Round the base of a robot runs an open slot through which a lidar looks out, and this piece closes the base behind it, with a surface that gives the lidar no reflections. From the robot's axis, with z = 0 at a trim ring's seat, the 77 mm lidar stands at (150, 0) and needs z = 2.5 to 29.5 free ahead and to both sides; the deck lies at z = 55.5, with 3.5 mm screws coming down at (90, ±138) and (−191, ±70). The ring's recess has a radius of 228.5 mm, with 2.9 mm screws at radius 220, 20° off the x axis at both ends. Posts of 10 mm stand at (±156, ±156), the tyres reach out to radius 207, cables rise at x = 79 through 25 mm holes, and a 13 mm drain hose slants in from the front, through (99, −116) at z = 18. Splashes occur; 1,000 a year.

It needs a floor for the slot and a wall behind it, in one piece so that splashes find no joint. At 1,000 a year that is a moulding, in black ABS, 2.5 mm thick. Black alone does not keep reflections from the lidar, as a glossy wall mirrors its beam, so the mould's faces for the floor's top and the wall's outside are specified matt, spark-eroded to about Ra 1.6 µm, which a lean of 1° still releases.

The wall is D-shaped. At the sides and rear it runs at radius 214, outside the tyres. In front it is flat at x = 100, ahead of the cables, which leaves the lidar about 105° of view to each side. It leans 1° for release from the mould.

The floor has a radius of 227, an 81 mm hole for the lidar, and notches open at the rim for the posts. At the top a narrow flange turns inward under the deck, with four ears whose bosses take the deck's screws.

The hose crosses the flat wall aslant. A moulded hole would need a side core there, so a 22 mm hole is drilled afterwards. It leaves up to 4.5 mm open on each side of the 13 mm hose, where splashes would get in. So once the hose is through, the gap is filled from the front, through the slot, with black neutral-cure silicone sealant. Whoever changes the hose cuts the sealant out and renews it.

The model, in OpenSCAD:

```openscad
// Slit liner. Here z = 0 is the ground under the robot; the trim ring's seat is at z = 130.5.

$fn = 96;
FINE = 360;  // facets of the large radii
eps = 0.01;

CLEAR_3 = 3.4;  // clearance hole, ISO 273 medium

DRAFT = 1;
LONG_DRAFT = 0.6;  // on the bosses and their holes
BOSS_D = 7;
PILOT_D = 2.8;  // for 3.5 thread-forming screws
SLIT_Z = 133;
RING_SCREW_R = 220;
RING_SCREW_ANGLES = [20, 160, 200, 340];
LINER_T = 2.5;
LINER_FLOOR_R = 227;
LINER_R = 214;
LINER_FACE_X = 100;
LINER_FLANGE = 6;
LINER_CORNER_R = 8;
LINER_SCREWS = [[90, 138], [90, -138], [-191, 70], [-191, -70]];
LINER_EAR_R = 8;
SPOUT = [165, -110];
HOSE_D = 13;
HOSE_BEND_R = 50;
HOSE_FALL = 12;
HOSE_OUTLET = [80, -118];
LINER_HOSE_HOLE = 22;  // the hose passes it aslant, and silicone sealant fills the gap
DECK_Z = 186;
POST_XY = 156;
POST_D = 10;
LIDAR_X = 150;
LIDAR_D = 77;

function rise(run, angle) = run * tan(angle);

// A moulded hole, diameter wide at its mouth on z = 0.
module core_pin(diameter, depth) {
    translate([0, 0, -eps])
        cylinder(h = depth + 2 * eps, r1 = diameter / 2, r2 = diameter / 2 - rise(depth, LONG_DRAFT));
}

// A screw boss with its tip on z = 0, widening up to the wall that carries it.
module boss(diameter, length) {
    cylinder(h = length, r1 = diameter / 2, r2 = diameter / 2 + rise(length, LONG_DRAFT));
}

// The D-shaped wall of the liner as a solid, from the slit's floor to the deck.
// It can start a little lower, to cut through the floor.
module liner_tub(inset, below = 0) {
    height = DECK_Z - inset - SLIT_Z + LINER_T;
    corner_x = LINER_FACE_X - LINER_CORNER_R;
    corner_y = sqrt(pow(LINER_R - LINER_CORNER_R, 2) - pow(corner_x, 2));

    module drafted(r) {
        translate([0, 0, -below])
            cylinder(h = height + below, r1 = r + rise(below, DRAFT), r2 = r - rise(height, DRAFT));
    }

    translate([0, 0, SLIT_Z - LINER_T])
        hull() {
            intersection() {
                drafted(LINER_R - inset, $fn = FINE);
                translate([corner_x - 2 * LINER_R, -LINER_R, -1])
                    cube([2 * LINER_R, 2 * LINER_R, height + 2]);
            }
            for (side = [-1, 1])
                translate([corner_x, side * corner_y, 0])
                    drafted(LINER_CORNER_R - inset);
        }
}

module liner_floor() {
    translate([0, 0, SLIT_Z - LINER_T])
        linear_extrude(LINER_T)
            difference() {
                circle(LINER_FLOOR_R, $fn = FINE);
                for (a = [45 : 90 : 315])
                    rotate(a)
                        translate([norm([POST_XY, POST_XY]) + 5, 0])
                            hull()
                                for (x = [-5, 5])
                                    translate([x, 0])
                                        circle(d = POST_D + 1);
                for (a = RING_SCREW_ANGLES)
                    rotate(a)
                        translate([RING_SCREW_R, 0])
                            circle(d = CLEAR_3);
                translate([LIDAR_X, 0])
                    circle(LIDAR_D / 2 + 2, $fn = FINE);
            }
}

// The opening inside the flange.
module liner_opening() {
    translate([0, 0, DECK_Z - LINER_T - eps])
        linear_extrude(LINER_T + 2 * eps)
            difference() {
                circle(LINER_R - LINER_FLANGE, $fn = FINE);
                translate([LINER_FACE_X - LINER_FLANGE, -LINER_R])
                    square(2 * LINER_R);
                for (p = LINER_SCREWS)  // ears
                    translate(p)
                        circle(LINER_EAR_R);
            }
}

// The liner as moulded. The floor's top and the wall's outside are matt, about Ra 1.6.
module liner_blank() {
    difference() {
        union() {
            difference() {
                union() {
                    liner_floor();
                    liner_tub(0);
                }
                liner_tub(LINER_T, eps);
                liner_opening();
            }
            for (p = LINER_SCREWS)
                translate([p.x, p.y, DECK_Z - 10])
                    boss(BOSS_D, 9);
        }
        for (p = LINER_SCREWS)
            translate([p.x, p.y, DECK_Z - 10])
                core_pin(PILOT_D, 10);
    }
}

// The hose runs down from the front spout, under the deck to the inside of the liner,
// and down through the chassis.
HOSE_RUN = HOSE_OUTLET - SPOUT;
HOSE_KNEE_Z = DECK_Z - 18;
HOSE_BEND_Z = HOSE_KNEE_Z - rise(norm(HOSE_RUN), HOSE_FALL)
    - HOSE_BEND_R * tan((90 - HOSE_FALL) / 2);  // centre of the lower bend

// Across the liner's flat wall, where the hose passes it.
way_x = LINER_FACE_X - LINER_T / 2;
way_part = (way_x - HOSE_OUTLET.x) / -HOSE_RUN.x;
way_y = HOSE_OUTLET.y - way_part * HOSE_RUN.y;
way_z = HOSE_BEND_Z
    + sqrt(pow(HOSE_BEND_R, 2) - pow(HOSE_BEND_R - way_part * norm(HOSE_RUN), 2));

difference() {
    liner_blank();
    translate([way_x, way_y, way_z])
        rotate([0, -90, 0])
            cylinder(h = 2 * HOSE_D, d = LINER_HOSE_HOLE, center = true);
}
```
